The rear corners of our driverless tug each rest on a bought swivel castor. This part carries the castor and a load post.

Coordinates are (outward from the centreline, behind the drive axle), in mm. The castor's plate bolts up from below at a height of 105, with four M8 x 14 screws on 80 x 60 about (230, 340). It is 5 thick and pushes up with 600 N. The post has a 16 mm spigot at (213, 275). It brings 740 N down and, when a towed cart runs in, 140 N m lengthwise.

The frame offers a web face at 145, a rail face at 337 that ends 338 back, and a cross plate whose rear face is at 190. Web and rail are 5 thick and can be slotted. A cover corner leaves a radius of 72 about (270, 339).

Electrical units on top need M4 threads at (241, 304), (241, 396), (285, 202), (285, 290), (195, 228) and (253, 228). Make 1,200 a year, the same for left and right.

The castor screws set the thickness. Past the castor's own 5 mm plate, 9 mm of each M8 screw is left, and a 10 mm plate takes all of it in thread without nuts. Laser-cut S235 is enough and welds straight into the frame.

The front edge lies against the cross plate at 190, and the long edges meet web and rail. Tabs 30 long at 225 and 305 enter slots there and hold the plate at its height during welding. The outer rear corner is cut off at a slant to stay inside the cover.

The post's 740 N, 68 from the web and 124 from the rail, gives about 32 N m, or 31 MPa in an 80 mm strip less the 16.2 spigot hole. The cart's blow is worse: 70 N m goes into the plate on either side of the post, about 42 MPa on a 100 mm strip.

Both sides' electrical holes are in every plate. All go right through, so it is turned over for the other side and only one part is stocked.

The part in CadQuery (millimetres):

```python
"""Rear castor bridge. x and y are the brief's coordinates; z = 0 is the middle of the plate, 110 above the floor."""

import math
import cadquery as cq

WIDTH = 700
COVER_T = 3
RECESS_DEEP = 5
MODULE_Y = 15
MOUNT_X, MOUNT_Y = 213, 260  # the load post; MOUNT_Y counts from MODULE_Y
PLATE_T = 5
BRIDGE_T = 10
TAB_L = 30
TAB_H = 4
SLOT_PLAY = 0.2
WEB_X, RAIL_X = 145, WIDTH / 2 - RECESS_DEEP - COVER_T  # outer faces
OUTRIGGER_Y = 185
BAY_W = RAIL_X - PLATE_T - WEB_X
POST_SPIGOT = 16
CASTOR_BRIDGE_TABS = (225, 305)
BRIDGE_END_Y = 405
FUSE_WINDOW_AT = (246, 146)
CASTOR_X = 230
CASTOR_Y = 340
CASTOR_HOLES = (80, 60)
CONTACTOR_HOLES = 58
FUSE_HOLES = 88
BOX_X = 241
REAR_BOX_Y = 350
REAR_BOX_HOLES = (0, 92)
FUSE_AT, HAND_RELAY_AT = (-285, FUSE_WINDOW_AT[0]), (-224, 228)  # on the right rear bridge; the fuses face a window of the side rail
SIDES = (1, -1)
CORNERS = [(1, -1), (-1, -1), (1, 1), (-1, 1)]


def grid(dx, dy, at=(0, 0)):
    """The four corners of a hole pattern."""
    return [(at[0] + sx * dx / 2, at[1] + sy * dy / 2) for sx, sy in CORNERS]


def pair(place, dx=0, dy=0):
    return [(place[0] + s * dx / 2, place[1] + s * dy / 2) for s in SIDES]


def bridge_edge(x, reach, middles):
    """Corners of the tabs on a bridge's edge at x, in the order given."""
    way = math.copysign(TAB_L / 2, reach)
    return [c for m in middles for c in ((x, m - way), (x + reach, m - way), (x + reach, m + way), (x, m + way))]


def corner_bridge(start, middles, post_y, holes):
    """Drawn for the corner at +x, +y; it is turned over for the other side."""
    rail = WEB_X + BAY_W
    side_corner, end_corner = (rail, CASTOR_Y + 25), (CASTOR_X + 60, BRIDGE_END_Y)
    bridge = (
        cq.Workplane("XY", origin=(0, 0, -BRIDGE_T / 2))
        .polyline([
            (WEB_X, start),
            (rail, start),
            *bridge_edge(rail, TAB_H, middles),
            side_corner,
            end_corner,
            (WEB_X, BRIDGE_END_Y),
            *bridge_edge(WEB_X, -TAB_H, middles[::-1]),
        ])
        .close()
        .extrude(BRIDGE_T)
        .edges(
            cq.selectors.NearestToPointSelector((*side_corner, 0))
            + cq.selectors.NearestToPointSelector((*end_corner, 0))
        )
        .fillet(20)
    )
    for places, d in [([(MOUNT_X, post_y)], POST_SPIGOT + SLOT_PLAY), *holes]:
        bridge = bridge.faces(">Z").workplane(origin=(0, 0, 0)).pushPoints(places).hole(d)
    return bridge


REAR_BOX_SCREWS = [*pair((BOX_X, REAR_BOX_Y), dy=REAR_BOX_HOLES[1]), *pair(FUSE_AT, dy=FUSE_HOLES), *pair(HAND_RELAY_AT, CONTACTOR_HOLES)]

holes = [([(abs(x), y) for x, y in REAR_BOX_SCREWS], 4), (grid(*CASTOR_HOLES, (CASTOR_X, CASTOR_Y)), 8)]

result = corner_bridge(OUTRIGGER_Y + PLATE_T, CASTOR_BRIDGE_TABS, MOUNT_Y + MODULE_Y, holes)
```
